- Front half of the case of an 18 mm wide, 1000 V DC rail fuse holder. The other half meets it at the mid-plane.
- Datum: x from the middle, z from the underside, mm.
- Rail: 35 wide, 1 mm lips, face at z 5.5. Sliding latch at +x, 11.6 wide, 14 over its runners; travels 2.8.
- Nose: 45 long above z 50.
- Fuse carrier: 13.2 wide. Pivots at (12, 56.5) on 6 mm stubs with 3.6 flats; turns 53°, then lifts 25. Its key, x −7.6 to −4.6 once turned, stands 7.7 from the mid-plane.
- Wire cages at x ±34.5: 13 wide, 8 long, moving between z 12.6 and 36.1.
- M5 screws above them: 8 mm heads, z 37.7 to 41.2, pushed down by a screwdriver.
- Contact tails: 8 wide, underside z 22.4. On them lie 1 mm pads, 11 wide at their ears.
- Clips for a 10 x 38 fuse, jaws 6 wide: one opens toward −x, its back at x 28.5 and its middle at z 37.8; the other opens upward, its back at (−15.6, 29.9), leaning 10° toward +x.
- Four 2 mm rivets: (±28, 46.8), (±26.2, 11); 14 mm surface path from live metal.
- Air to 60 °C; 300,000 a year.

The shell must place every moving part and keep live metal away from the rivets. Glass-filled PBT stays stiff in warm air and takes up little moisture, so the sliding fits hold. Injection moulding forms all the seats at once, with 0.6° draft away from the seam on the main walls; the tracks and the stub seat, only 1 mm deep, have upright walls.

The room is 6.8 mm deep. The tracks for key and stubs go to 7.8 mm, which leaves 0.9 mm of wall behind them under the sunk side panel. The stub seat is 6.2 mm round and its track 3.9 mm wide, so a flatted stub rises only when fully turned.

Each screw head sits between a 1.4 mm ledge, which takes the screwdriver's push, and a keeper. The well above is 7 mm wide, so the 8 mm head cannot leave.

Sleeves round the rivets reach 5.5 mm past the seam, and laps behind the end walls 7.3 mm. There, a surface path through the seam has to double back.

Beside the clips' jaws the wall also lies 7.8 mm from the mid-plane, for the 1.5 mm of air that keeps a surface path from starting there. The clip that opens upward has it. The tips of the other stand 6.6 mm out with the fuse in, which leaves only 1.2 mm, so a path can start on the wall there. To the nearest rivet it still runs about 10 mm along the wall and 11 mm through the sleeve: 21 mm against the 14 asked.

The part in FreeCAD (millimetres):

```python
"""Front shell."""

import FreeCAD as App
import Part
from FreeCAD import Vector
from math import acos, atan2, copysign, cos, degrees, radians, sin, tan

draft, play = 0.6, 0.15
half_length, half_width, shoulder_z, shoulder_r, edge_r = 41.5, 9, 50, 3, 0.8
nose_x, nose_wall, rim_z, wave_z, wave_r, scoop_r, scoop_depth = 22.5, 1.3, 66.5, 69.2, 5.5, 11, 1.8
panel_depth, panel_low, panel_high, apron_x, apron_z, tower_x, tower_z = 0.3, 20, 37, 23.5, 13.8, 15.2, 58.5
frame_at, frame_size, frame_width, band_half, band_z = (0, 48.2), (23.2, 6), 0.6, 6, 11.5
rivets = [(end * x, z) for x, z in ((28, 46.8), (26.2, 11)) for end in (-1, 1)]
gang_hole, gang_d, counterbore_d, counterbore_depth = (-26.2, 4.8), 3.6, 4.2, 1.8
room_depth, relief_y, wall, rib, roof_t, boss_d, spigot_d = 6.8, 7.5, 1.6, 1.4, 2, 6.4, 4.3
lap_t, lap_depth, end_lap_depth, nose_lap_z = 1.3, 5.5, 7.3, 52
step_wall = 1.85
step_t = 0.95
step_z = 59
rivet_d = 2
rail_half, rail_z, rail_slot, hook_x = 17.65, 5.5, 1.2, 16
latch_half = 5.8
latch_top = 5.3
latch_thick = 3
latch_travel = 2.8
runner_from = 21
runner_to = 36.5
runner_top = 3.8
runner_y = 7
spring_x = 20
spring_length = 10
abutment_z = 2.5
abutment_x = spring_x + spring_length
screw_x, well_d, window_half, sill_z, window_top, nib_size = 34.5, 7, 4.5, 14.6, 25.3, (0.9, 1.4)
tail_z = 22.4
thread_d = 5
shank_length = 13.5
head_height = 3.5
pad_t = 1
pad_ears = 11
cage_t = 2
cage_length = 8
pocket_in, pocket_out = screw_x - cage_length / 2 - 0.2, screw_x + cage_length / 2 + 0.2
clip_t = 0.8
jaw_width = 6
stem_x = 28.5
short_clip_z = 37.8
seat_reach = 14.5
long_clip_u = -17.1
backing_t = 0.5
pivot, tilt, lift, fuse_slant, pivot_u, pivot_v = Vector(12, 56.5, 0), 53, 25, 10, 5.5, 16.5
carrier_half = 6.6
hub_r = 9
top_z = 74.5
face_slope = 30
pip = (-15.8, 65)
pip_height = 0.5
stub_d, stub_flats, track_y = 6, 3.6, 7.8
detent = (23.5, -6)
detent_r = 1
key_left = -7.7
key_right = -4.5
key_tip = 19.6
key_heel = 25.3
key_shoulder = 39.8
key_arcs = ((22.5, 27.4), (30.4, 40.2))
key_middle = (key_left + key_right) / 2
outward = Vector(0, -1, 0)


def way(angle, length=1):
    return Vector(cos(radians(angle)), sin(radians(angle)), 0) * length


def uv(u, v):
    """A point of the fuse's frame in the side view of the shut holder."""
    return pivot + way(-fuse_slant, u - pivot_u) + way(90 - fuse_slant, v - pivot_v)


def face_x(z):
    """x of the slanted face, which is tangent to the hub, at height z."""
    return pivot.x + (hub_r - (z - pivot.y) * cos(radians(face_slope))) / sin(radians(face_slope))


def shut(point, angle=tilt):
    """Where a point of the tilted carrier lies when it is shut."""
    return pivot + App.Rotation(Vector(0, 0, 1), angle).multVec(Vector(*point) - pivot)


def span(x0, x1, z0, z1, r=0):
    """The corners of a rectangle by its sides."""
    return [(x0, z0, r), (x1, z0, r), (x1, z1, r), (x0, z1, r)]


def outline(corners, depth, inset=0):
    """Start, middle, end, centre and angle of the arc at each corner (x, z, radius), with the sides moved in."""
    points = [Vector(x, -depth, z) for x, z, r in corners]
    arcs = []
    for i, point in enumerate(points):
        r = corners[i][2]
        before = (point - points[i - 1]).normalize()
        after = (points[(i + 1) % len(points)] - point).normalize()
        turn = atan2(outward.dot(before.cross(after)), before.dot(after))
        left, right = outward.cross(before), outward.cross(after)
        inward = (left + right) * (1 / (1 + before.dot(after)))
        if r:
            r = copysign(r, turn)
            centre = point + inward * r
            reach = r - inset
            arcs.append((centre - left * reach, centre - inward * (cos(turn / 2) * reach), centre - right * reach, centre, turn))
        else:
            corner = point + inward * inset
            arcs.append((corner, corner, corner, corner, 0))
    return arcs


def prism(corners, depth, amount, lean=draft):
    """Extrudes the profile through corners (x, z) or (x, z, radius), from so far in front of the seam,
    with walls that lean in by the draft."""
    corners = [(*corner, 0)[:3] for corner in corners]
    if sum(a[0] * b[1] - b[0] * a[1] for a, b in zip(corners[-1:] + corners, corners)) < 0:
        corners.reverse()
    near = outline(corners, depth)
    far = outline(corners, depth + amount, abs(amount) * tan(radians(lean)))
    faces, near_rim, far_rim = [], [], []
    for i in range(len(corners)):
        start, middle, end, centre, turn = near[i]
        following = (i + 1) % len(corners)
        if turn:
            side = Part.LineSegment(start, far[i][0]).toShape()
            faces.append(side.revolve(centre, outward * turn, degrees(abs(turn))))
            near_rim.append(Part.Arc(start, middle, end).toShape())
            far_rim.append(Part.Arc(*far[i][:3]).toShape())
        a, b, c, d = end, near[following][0], far[following][0], far[i][2]
        if (b - a).Length > 1e-6:
            faces.append(Part.Face(Part.makePolygon([a, b, c, d, a])))
            near_rim.append(Part.LineSegment(a, b).toShape())
            far_rim.append(Part.LineSegment(d, c).toShape())
    faces += [Part.Face(Part.Wire(near_rim)), Part.Face(Part.Wire(far_rim))]
    return Part.makeSolid(Part.makeShell(faces))


def disc(centre, r, depth, amount, lean=draft, seam=90):
    """The same on a circle, with its seam at an angle in the side view."""
    if lean:
        solid = Part.makeCone(r, r - abs(amount) * tan(radians(lean)), abs(amount))
    else:
        solid = Part.makeCylinder(r, abs(amount))
    turn = App.Rotation(outward, seam) * App.Rotation(Vector(1, 0, 0), copysign(90, amount))
    solid.Placement = App.Placement(Vector(centre[0], -depth, centre[1]), turn)
    return solid


def both_sides(half):
    return [(-x, z) for x, z in reversed(half)] + half


def wave(z, r, blend):
    """All above height z, with the round dip at the middle of the nose."""
    slope = acos((wave_z - z + blend) / (r + blend))
    low = wave_z - r / cos(slope)
    x = (z - low) / tan(slope)
    return [(-30, 80), (-30, z), (-x, z, blend), (0, low, r), (x, z, blend), (30, z), (30, 80)]


def shell_blank():
    """The outside of the front shell, before it is hollowed."""
    nose_z = rim_z - (nose_x - face_x(rim_z)) * tan(radians(face_slope))
    blank = prism([(-half_length, 1.2, 1.5), (-20, 0), (half_length, 0, 2), (half_length, shoulder_z, shoulder_r),
                   (nose_x, shoulder_z), (nose_x, nose_z), (face_x(rim_z), rim_z, 6), (-nose_x, rim_z),
                   (-nose_x, shoulder_z), (-half_length, shoulder_z, shoulder_r)], 0, half_width)
    blank = blank.makeFillet(edge_r, [e for e in blank.Edges if e.CenterOfMass.y < 0.01 - half_width])
    # rail recess with its fixed hook
    recess = prism([(-21.5, -1), (21.5, -1), (rail_half + 0.1, 2.5, 2), (rail_half + 0.1, rail_z + 0.1), (-rail_half - 0.1, rail_z + 0.1),
                    (-rail_half - 0.1, rail_z - rail_slot - 0.1), (-hook_x, rail_z - rail_slot - 0.1), (-hook_x, 2.8, 1)],
                   half_width, -half_width)
    # dip in the rim
    dip = prism(wave(rim_z + 0.05, wave_r + 0.3, 3), half_width, -half_width)
    return blank.cut(recess).cut(dip)


inner_x, roof_z, base_z, partition = nose_x - nose_wall, shoulder_z - roof_t, rail_z + wall, pocket_in - 1.2
floor_z, screw_z = sill_z - cage_t - wall, tail_z + clip_t + pad_t
step_x, roof_lap_z = step_wall - nose_x, roof_z + 0.25 - lap_t
arm_u = (clip_t / 2 - stem_x - uv(0, clip_t / 2 - seat_reach).x) / cos(radians(fuse_slant))


def shell():
    """What both shells have in common, on the front side of the seam."""
    past, guide_x, in_wall = half_length + 1, stem_x - clip_t - 0.15, pocket_out + 1
    ledge_z = screw_z + shank_length - 0.1
    keeper_z, stop_r = ledge_z + head_height + 0.3, pivot.x + inner_x
    stop_u, seat_u, seat_v = long_clip_u - jaw_width / 2 - 0.5, long_clip_u + jaw_width / 2 + 0.1, -seat_reach - backing_t
    jaws_low, jaws_high = short_clip_z - jaw_width / 2 - 0.1, short_clip_z + jaw_width / 2 + 0.1

    # the room, open at the top for the carrier
    room = prism([(-pocket_out, 2.7, 0.6), (-20.6, 1.7), (-rail_half - wall, 3), (-rail_half - wall, base_z, 1), (pocket_out, base_z),
                  (pocket_out, roof_z, 0.6), (inner_x, roof_z, 0.6), (inner_x, top_z), (1 - inner_x, top_z), (1 - inner_x, 65),
                  (step_x, 63.5), (step_x, roof_z), (-pocket_out, roof_z, 0.6)], 0, room_depth)
    # thinner wall where nothing runs
    relief = prism([(-partition - 0.5, 15), (-22, 15, 1), (-22, base_z + 1, 1), (22, base_z + 1, 1), (22, key_tip + 2), (key_left - 1.2, key_tip + 2),
                    (key_left - 1.2, 62, 1), (1.5 - inner_x, 62, 1), (1.5 - inner_x, 42.5), (-partition - 0.5, 42.5)],
                   room_depth, relief_y - room_depth, 0)
    half = shell_blank().cut(room).cut(relief)

    # Arcs and upright track for the lands of the cradle's key, whose ends are the stops; keyhole with a flared mouth
    # for the pivot stub; deeper walls beside the clips' jaws, for 1.5 of air, so that no creepage starts there;
    # the short clip's tips have only 1.2
    track = track_y - room_depth
    sector = prism([(key_left, pivot.y), (key_left, 0), (partition + 0.5, 0), (partition + 0.5, 23.5), shut((key_right + 0.3, pivot.y))],
                   room_depth, track, 0)
    tracks = [disc(pivot, outside, room_depth, track, 0).cut(disc(pivot, inside, room_depth, track, 0)).common(sector)
              for inside, outside in key_arcs]
    tracks.append(prism([(key_left, key_heel), (key_right, key_heel), (key_right, top_z), (key_middle - 0.1, top_z),
                         (key_middle - 0.1, key_shoulder + lift), (key_left, key_shoulder + lift)], room_depth, track, 0))
    tracks.append(disc(pivot, stub_d / 2 + 0.1, room_depth, track, 0))
    mouth = both_sides([(stub_flats / 2 + play, 0), (stub_flats / 2 + play, 6.5), (stub_flats / 2 + 1.5, 10.5)])
    tracks.append(prism([(pivot.x + x, pivot.y + z) for x, z in mouth], room_depth, track, 0))
    tracks.append(prism(span(2.5 - inner_x, key_left - 1.1, 28.5, 50), room_depth, track, 0))
    tracks.append(prism(span(14, partition + 0.5, jaws_low - 1, jaws_high + 1), room_depth, track, 0))
    for region in tracks:
        half = half.cut(region)
    half = half.removeSplitter()
    open_at = shut(uv(*detent), -tilt)
    for at in (uv(*detent), open_at, open_at + Vector(0, lift, 0)):  # dimples: shut, tilted, lifted
        half = half.cut(Part.makeCone(detent_r - 0.1, detent_r - 0.5, 0.4, Vector(at.x, -room_depth, at.y), outward))
    # notch that clears the handle's pip
    half = half.cut(prism(span(pip[0] - 1.2, pip[0] + 2, pip[1] - 1.2, top_z, 0.8),
                          room_depth, carrier_half + pip_height + 0.05 - room_depth, 0))
    # scoop for the finger under the lip
    half = half.cut(Part.makeCylinder(scoop_r, 8, Vector(-nose_x - 4, 0, rim_z + scoop_r - scoop_depth), Vector(1, 0, 0)))

    # Ribs that seat the clips and shut their springs in, wall in the cages, take the screwdriver's push and keep the screws
    arm_z = uv(arm_u, seat_v).y - 0.2
    ribs = [span(guide_x - rib, guide_x, jaws_low - rib, jaws_low), span(guide_x - rib, partition + 0.5, jaws_high, keeper_z + rib),
            [(-guide_x, tail_z + 2), (rib - guide_x, tail_z + 2), (rib - guide_x, arm_z - rib - 0.3, 0.5), uv(seat_u + rib, seat_v - rib),
             uv(seat_u + rib, seat_v + 2), uv(seat_u, seat_v + 2), uv(seat_u, seat_v), (-guide_x, arm_z, 1)]]
    shelves = [corner for low, high, reach in ((floor_z, sill_z - cage_t, in_wall), (ledge_z - rib, ledge_z, in_wall), (keeper_z, keeper_z + rib, pocket_out - rib))
               for corner in ((pocket_in, low), (reach, low), (reach, high), (pocket_in, high))]
    terminal_wall = [(partition, floor_z), *shelves[1:], (pocket_in, roof_z + 1), (partition, roof_z + 1)]
    for region in ribs + [[(end * x, z) for x, z in terminal_wall] for end in (-1, 1)]:
        half = half.fuse(prism(region, track_y, -track_y))
    # curved wall that keeps the fuse home as it swings in, and holds the long clip down
    ring = disc(pivot, stop_r + rib, track_y, -track_y).cut(disc(pivot, stop_r, track_y, -track_y, -draft))
    stop = ring.common(prism([(0.5 - nose_x, 53), uv(stop_u, 8), uv(stop_u, -8), (0.5 - nose_x, 38)], track_y, -track_y))
    hold = prism([uv(u, v) for u, v in ((stop_u, -4.2), (stop_u - rib, -3), (stop_u - rib, clip_t - seat_reach + 0.1), (stop_u, clip_t - seat_reach + 0.1))],
                 track_y, -track_y)
    half = half.fuse(stop.fuse(hold).removeSplitter()).removeSplitter()

    # The latch's channel, with the spring's abutment, and its grooves; wire windows; slots for the tails and pads
    channel = [(hook_x, -1), (past, -1), (past, rail_z), (abutment_x + rib, rail_z), (abutment_x + rib, abutment_z),
               (abutment_x, abutment_z), (abutment_x, rail_z), (hook_x, rail_z)]
    grooves = [span(x0, x1, latch_top - latch_thick - 0.2, runner_top + 0.2)
               for x0, x1 in ((runner_from - 0.08, abutment_x - 0.1), (abutment_x + rib + 0.1, runner_to + latch_travel + 0.08))]
    windows = [span(end * (pocket_out - 0.2), end * past, sill_z, window_top) for end in (-1, 1)]
    slots = [span(end * (partition - 0.5), end * (pocket_in + 0.5), tail_z - 0.1, screw_z + 0.1) for end in (-1, 1)]
    for regions, depth in (([channel], latch_half + 0.2), (grooves, runner_y + 0.2), (windows, window_half), (slots, pad_ears / 2 + 0.1)):
        for region in regions:
            half = half.cut(prism(region, 0, depth))
    nib_length = half_length - pocket_out - 0.4
    for end in (-1, 1):
        # nib under the tail's end
        nib = Part.makeBox(nib_length, nib_size[0] + 1, nib_size[1],
                           Vector(min(end * pocket_out, end * (pocket_out + nib_length)), -window_half - 1, tail_z - nib_size[1]))
        half = half.fuse(nib.makeFillet(0.5, [e for e in nib.Edges if abs(e.Length - nib_length) < 0.01]))
        # screwdriver well, narrower than the screw's head
        half = half.cut(Part.makeCylinder(well_d / 2, shoulder_z - keeper_z + 2, Vector(end * screw_x, 0, keeper_z - 1)))
        half = half.cut(Part.makeCylinder(thread_d / 2 + 0.3, 2 * (head_height + rib),
                                          Vector(end * screw_x, 0, keeper_z - 1 - head_height - rib)))
    # bosses
    bosses = [disc(at, boss_d / 2, room_depth, -room_depth) for at in rivets]
    bosses.append(disc(gang_hole, gang_d / 2 + wall, room_depth, -room_depth))
    foot_x, foot_half = rivets[-1][0], (boss_d - 2) / 2
    bosses.append(prism(span(foot_x - foot_half, foot_x + foot_half, base_z - 0.5, base_z + 2.5), room_depth, -room_depth))
    below = prism(span(-past, past, 0, roof_z + 1), room_depth, -room_depth)
    for boss in bosses:
        half = half.fuse(boss.common(below))
    half = half.removeSplitter().cut(end_bands())

    # Sunk side panel with its raised frame, and the holes
    lower = [(apron_x, apron_z, 1.5), (apron_x, panel_low, 1.8), (past, panel_low), (past, panel_high), (tower_x, panel_high)]
    panel = prism([*[(-x, *rest) for x, *rest in reversed(lower)], *lower,
                   (tower_x, tower_z - 4, 1.5), (tower_x - 7, tower_z, 3), (-tower_x, tower_z, 1.8)], half_width - panel_depth, 1, 0)
    x, z = frame_at
    outer, inner = [prism(span(x - frame_size[0] / 2 + t, x + frame_size[0] / 2 - t, z - frame_size[1] / 2 + t, z + frame_size[1] / 2 - t, 1 - t),
                          half_width - panel_depth, 1, 0) for t in (0, frame_width)]
    half = half.cut(panel.cut(outer.cut(inner)))
    for at in rivets:
        half = half.cut(disc(at, counterbore_d / 2, half_width, -counterbore_depth, 0))
    half = half.cut(disc(gang_hole, gang_d / 2, half_width + 1, -2 * half_width, 0))
    return half.removeSplitter()


def end_bands():
    """The shallow bands that run from the wire windows over the shoulders and round the wells."""
    plate = Part.makeBox(2, 2 * band_half, rim_z - band_z, Vector(half_length - 1, -band_half, band_z))
    plate = plate.makeFillet(2, [e for e in plate.Edges if abs(e.Length - 2) < 0.01])
    z, far_x = shoulder_z - shoulder_r, screw_x + 20
    a, b = Vector(far_x, band_half, z), Vector(screw_x, band_half, z)
    c, d = Vector(screw_x, -band_half, z), Vector(far_x, -band_half, z)
    slot = Part.Wire([Part.LineSegment(a, b).toShape(), Part.Arc(b, Vector(screw_x - band_half, 0, z), c).toShape(),
                      Part.LineSegment(c, d).toShape(), Part.LineSegment(d, a).toShape()])
    band = plate.fuse(Part.Face(slot).extrude(Vector(0, 0, shoulder_r + 1)))
    bands = band.fuse(band.mirror(Vector(0, 0, 0), Vector(1, 0, 0)))
    core = prism(span(panel_depth - half_length, half_length - panel_depth, 0, shoulder_z - panel_depth, shoulder_r - panel_depth),
                 half_width, -2 * half_width)
    return bands.cut(core).removeSplitter()


def laps():
    """What the front shell carries across the seam into the back one. They keep 14 of creepage from
    live metal to the rivets, the gang hole and the latch spring, and shut the seam of the end walls."""
    lap_x, low, high = pocket_out - 0.1, floor_z - lap_t + 0.25, floor_z + 0.25
    amount = -room_depth - lap_depth
    below = prism(span(-half_length, half_length, 0, roof_z + 0.25), room_depth, amount)
    # sleeves round the back shell's spigots
    inner = [disc(at, boss_d / 2 + 0.05, room_depth, amount, seam=seam).common(below)
             for at, seam in zip(rivets, (90, 90, 180, 0))]
    regions = [span(end * 28, end * (lap_x + 0.5), low, high) for end in (-1, 1)]  # second floors under the cages
    regions.append(span(-26, step_x - 0.2, roof_lap_z, roof_lap_z + lap_t))  # corner of the nose over the long clip
    regions.append([(inner_x + 0.2 - lap_t, roof_lap_z), (26, roof_lap_z), (26, roof_lap_z + lap_t), (inner_x + 0.2, roof_lap_z + lap_t),
                    (inner_x + 0.2, nose_lap_z), (inner_x + 0.2 - lap_t, nose_lap_z)])  # and over the short one
    inner += [prism(region, room_depth, amount) for region in regions]
    ends = [prism(span(end * lap_x, end * (lap_x + lap_t), z0, z1), room_depth, -room_depth - end_lap_depth)
            for end in (-1, 1) for z0, z1 in ((low, sill_z), (window_top, roof_z - 0.4))]
    return inner + ends


front = shell()
for lap in laps():
    front = front.fuse(lap)
# stepped seam in the nose's end wall: 14 of creepage from the fuse's outer cap to a hand
front = front.fuse(prism(span(step_x - step_t, step_x, roof_lap_z + 0.3, step_z), 0, -lap_depth)).removeSplitter()
for at in rivets:
    front = front.cut(disc(at, spigot_d / 2 + 0.1, -lap_depth, 2 * lap_depth + 0.1))  # sockets
    front = front.cut(disc(at, rivet_d / 2 + 0.05, half_width + 1, -2 * half_width, 0))

result = front.removeSplitter()
Part.show(result)
```
